Every heel strike in this prosthetic foot passes from a thin sole spring, through this part, into the heel spring above: 1,349 N, centred 43 mm behind the leg's axis.

Take x rearward from that axis and z up from the floor.

- Below: the sole spring's top face, flat at z = 2. It is 2 mm thick and here reaches at least 2 mm past the heel spring's edge, with one 5 mm hole at x = 43 on the centre line. A second peg, at its toe end, keeps it from turning about this one.
- Above: the heel spring's underside, 41 mm wide with a half-round tip at x = 55. It is flat at z = 4 back from x = 23.8; ahead of that it curves up at 46 mm radius. It is 2.5 mm thick, with 5 mm holes at x = 43, ±9 mm, which pegs from another part enter 0.8 mm from above.
- The two springs bend differently and must stay joined, with no fastener through them.
- They must line up while being joined.
- Wet, −10 to 60 °C. Yearly need: 3,000.

Two springs that bend differently need a yielding layer between them, so I choose TPU, bonded on both faces. It must be a polyether grade, here of 85 Shore A: polyester grades break down in warm water. The shape is a wedge with pegs, which injection moulding gives in one shot.

The pad fills the space exactly: 2 mm thick under the flat heel, growing to 3.3 mm at its front end, x = 13, as the heel spring curves away. Following the start of that curve lengthens the bond. The area is about 21.5 × 39 + π × 19.5² / 2 = 1,436 mm², so heel strike presses on it with 0.9 MPa on average.

The outline stays 1 mm inside the heel spring's edge, and the sides have 2° of draft for the mould. Two 4.8 mm pegs stand 0.8 mm up into the heel spring and clear those from above. One peg reaches 1.5 mm down into the sole spring and stops short of its underside.

The model, in CadQuery:

```python
"""Heel pad."""

from math import copysign, cos, radians, sin
import cadquery as cq

LEAF_W = 41
TIP_GAP, PAD_INSET, PAD_DRAFT = 1, 1, 2
HEEL_X, HEEL_FLAT_X, HEEL_R, HEEL_PAD_T = 55, 25, 46, 2
HEEL_BEND_ANGLE = 35
HEEL_PAD_START = 13
HEEL_TAPER = 1.2
HEEL_PEG_X = 43
PEG_Y = 9
PEG_HOLE = 5
PEG_PLAY = 0.2
PEG_H = 0.8
SOLE_PEG_H = 1.5
BASE_T = 2
LEAD_IN = 0.3
RUN_OUT = 2  # how far a spring's side view runs past its rounded end
HEEL_Z = BASE_T + HEEL_PAD_T


def on_heel(angle):
    """A point on the bend of the heel spring's underside, in the side view."""
    return (
        HEEL_FLAT_X - HEEL_TAPER - HEEL_R * sin(radians(angle)),
        HEEL_Z + HEEL_R - HEEL_R * cos(radians(angle)),
    )


def side_view():
    """The band between the top of the sole spring and the underside of the heel spring."""
    return (
        cq.Workplane("XZ")
        .moveTo(HEEL_PAD_START - RUN_OUT, BASE_T)
        .lineTo(HEEL_X + RUN_OUT, BASE_T)
        .lineTo(HEEL_X + RUN_OUT, HEEL_Z)
        .lineTo(*on_heel(0))
        .threePointArc(on_heel(HEEL_BEND_ANGLE / 2), on_heel(HEEL_BEND_ANGLE))
        .close()
    )


def peg_pair(x):
    return [(x, -PEG_Y), (x, PEG_Y)]


def tongue(start, tip, width):
    """A strip from x = start to a half-round tip."""
    half = width / 2
    root = tip - half
    return (
        cq.Workplane("XY")
        .moveTo(start, -half)
        .lineTo(root, -half)
        .threePointArc((tip, 0), (root, half))
        .lineTo(start, half)
        .close()
    )


def pegs(level, places, height):
    """Pegs that stand on a face, upward or downward by the sign of their height, with a lead-in at the end."""
    root = copysign(TIP_GAP / 2, height)
    return (
        cq.Workplane("XY")
        .workplane(offset=level - root)
        .pushPoints(places)
        .circle((PEG_HOLE - PEG_PLAY) / 2)
        .extrude(root + height)
        .faces(">Z" if height > 0 else "<Z")
        .edges()
        .chamfer(LEAD_IN)
    )


start = HEEL_PAD_START
tip = HEEL_X - PAD_INSET
peg_x = HEEL_PEG_X

result = (
    tongue(start, tip, LEAF_W - 2 * PAD_INSET)
    .extrude(LEAF_W / 2, taper=PAD_DRAFT)
    .intersect(side_view().extrude(LEAF_W / 2, both=True))
    .union(pegs(HEEL_Z, peg_pair(peg_x), PEG_H))
    .union(pegs(BASE_T, [(peg_x, 0)], -SOLE_PEG_H))
)
```
